Each inspection station has two cassette tilters: plates that the operator swings through 90° by a bar on two posts. This is the foot of the right-hand post, seen from the rear, 80 a year. It also takes the hinge.

Datum: the post's axis on the plate's top face, x outward, y towards the operator.
- Post: 25 mm across, standing 26 above the plate, with an M6 thread up its axis.
- Plate: 8 thick, edges at x 32 and y 32. It has a hole for an M6 screw on the axis and one for an M4 at y 18.
- Hinge shaft: 6 mm, 6.06 over its knurl, pressed in from outside at y 25, 6 above the plate. It ends at x 19. The hinge's fixed barrel starts at x 32.2.

The hinge is a damper that resists with 2 N m at 30° a second. A full cassette weighs 2.2 kg. Gloved hands and cassettes rub on the part.

Post, plate and hinge meet in one corner, so a solid block joins them: 64 x 47 x 26 mm, flush with the plate's two edges. It stays 0.2 mm clear of the hinge's barrel. I mill it from 6061 bar and hard anodise it against rubbing. Square top edges would cut gloves, so they have a 0.5 mm chamfer all round, milled before the anodising.

An M6 x 50 screw from below passes plate and foot, 34 mm together, and has 16 mm left for the post's thread. One screw would let the foot turn, so an M4 holds it 18 mm further forward.

The hinge hole is reamed to 6 mm, because the knurl only grips in a true hole. It and the M4 threads are plugged for the anodising: a layer 0.05 mm thick grows half outward and would close the hole by 0.05 mm. It is 15 deep, 2 more than the shaft enters, and keeps 3 mm of metal below and 4 in front. The damper's 2 N m put 2 / 0.003 = 667 N on the shaft's surface. Over π x 6 x 13 = 245 mm² that is 2.7 MPa.

The front face also has a spare M4 hole.

CAD program (build123d, mm):

```python
"""Post foot."""

from build123d import *

PITCH = {2.5: 0.45, 3: 0.5, 4: 0.7, 5: 0.8, 6: 1, 8: 1.25, 10: 1.5}
CLEARANCE = {2.5: 2.9, 3: 3.4, 3.5: 3.9, 4: 4.5, 5: 5.5, 6: 6.6, 8: 9, 10: 11}
CAP_HEAD = {2.5: 4.5, 3: 5.5, 3.5: 8, 4: 7, 5: 8.5, 6: 10, 8: 13}
X, Y, Z = Vector(1, 0, 0), Vector(0, 1, 0), Vector(0, 0, 1)
ADD = Mode.ADD
CUT = Mode.SUBTRACT


def both(half):
    return -half, half


def facing(origin, z_dir, x_dir=None):
    return Location(Plane(origin=origin, x_dir=x_dir, z_dir=z_dir))


def point_in(at, point):
    return (at * Pos(*point)).position


def way_in(at, way):
    return point_in(at, way) - at.position


def rod(starts, way, d, length, mode=ADD):
    """A cylinder from one point, or from each of a list."""
    with Locations(*[facing(p, way) for p in (starts if isinstance(starts, list) else [starts])]):
        Cylinder(d / 2, length, align=(Align.CENTER, Align.CENTER, Align.MIN), mode=mode)


def bore(starts, way, d, depth):
    rod(starts, way, d, depth, CUT)


def across(axis, span):
    """The sketch plane square to an axis; its u and v are the other two axes in the order x, y, z."""
    return {"x": Plane.YZ.offset(span[0]), "y": Plane.XZ.offset(-span[1]), "z": Plane.XY.offset(span[0])}[axis]


def prism(axis, outline, span, mode=ADD):
    """An outline of (u, v) or (u, v, corner radius), drawn out along an axis."""
    with BuildSketch(across(axis, span)) as section:
        Polygon(*[corner[:2] for corner in outline], align=None)
        for u, v, radius in (corner for corner in outline if len(corner) == 3):
            fillet(section.vertices().sort_by_distance((u, v, 0))[0], radius)
    extrude(section.sketch, span[1] - span[0], dir=across(axis, span).z_dir, mode=mode)


def slab(axis, u, v, span, radius, mode=ADD):
    """A rectangle with round corners, drawn out along an axis."""
    prism(axis, [(u[0], v[0], radius), (u[1], v[0], radius), (u[1], v[1], radius), (u[0], v[1], radius)], span, mode)


class Screws:
    """Like screws: `heads` lie on the outer face, `way` points out of it, `grip` is the thickness clamped, `sink` the counterbore."""
    def __init__(self, d, length, heads, way, grip, sink=0, kind="Cap screw"):
        self.d, self.length, self.heads, self.way = d, length, heads, way
        self.grip, self.sink, self.kind = grip, sink, kind

    @property
    def piece(self):
        return f"{self.kind} {'' if self.kind == 'Tapping screw' else 'M'}{self.d:g}x{self.length:g}"

    def at_depth(self, depth):
        return [Vector(*head) - self.way * depth for head in self.heads]

    def moved(self, at):
        heads = [point_in(at, head) for head in self.heads]
        return Screws(self.d, self.length, heads, way_in(at, self.way), self.grip, self.sink, self.kind)

    def seen_from(self, at):
        return self.moved(at.inverse())


def buttons(d, length, heads, way, grip):
    return Screws(d, length, heads, way, grip, kind="Button screw")


def clear(*sets):
    """Clearance holes and counterbores in the piece that the screws clamp."""
    for s in sets:
        bore(s.at_depth(0), -s.way, CLEARANCE[s.d], s.grip)
        if s.sink:
            bore(s.at_depth(0), -s.way, CAP_HEAD[s.d] + (0.5 if s.d < 4 else 1), s.sink)


def tap(*sets, depth=None):
    """Tapped holes, to four pitches past the tip unless a depth is given; pilot holes for tapping screws."""
    for s in sets:
        reach = s.sink + s.length - s.grip
        if s.kind == "Tapping screw":
            bore(s.at_depth(s.grip), -s.way, 2.8, reach)
        else:
            bore(s.at_depth(s.grip), -s.way, s.d, depth or reach + 4 * PITCH[s.d])


STOP_H = 14
TABLE_Z = (313, 323)
SEAT_PLATE_Z = (TABLE_Z[1] + STOP_H, TABLE_Z[1] + STOP_H + 8)
SEAT_HALF = 106
PIVOT_Y, PIVOT_Z = 150, 351
TILTER_POST_X = 74
TILTER_POST_Y = 125
POST_FOOT_H = 26
PIVOT_D = 6
POST_BOLT = Screws(6, 50, [(0, 0, -8)], -Z, 8 + POST_FOOT_H)
POST_FOOT_SCREW = Screws(4, 16, [(0, 18, -8)], -Z, 8, 4)
FOOT_PLUG = buttons(4, 8, [(19, 32, POST_FOOT_H - 5)], Y, 0)  # this screw closes the spare hole in the front face


def post_foot():
    half = SEAT_HALF - TILTER_POST_X
    slab("z", both(half), (-15, 32), (0, POST_FOOT_H), 2)
    bore((half, PIVOT_Y - TILTER_POST_Y, PIVOT_Z - SEAT_PLATE_Z[1]), -X, PIVOT_D, 15)
    clear(POST_BOLT)
    tap(POST_FOOT_SCREW, FOOT_PLUG)


with BuildPart() as part:
    post_foot()
    chamfer(part.faces().sort_by(Axis.Z)[-1].outer_wire().edges(), 0.5)  # gloved hands rub on the top edges

result = part.part
```
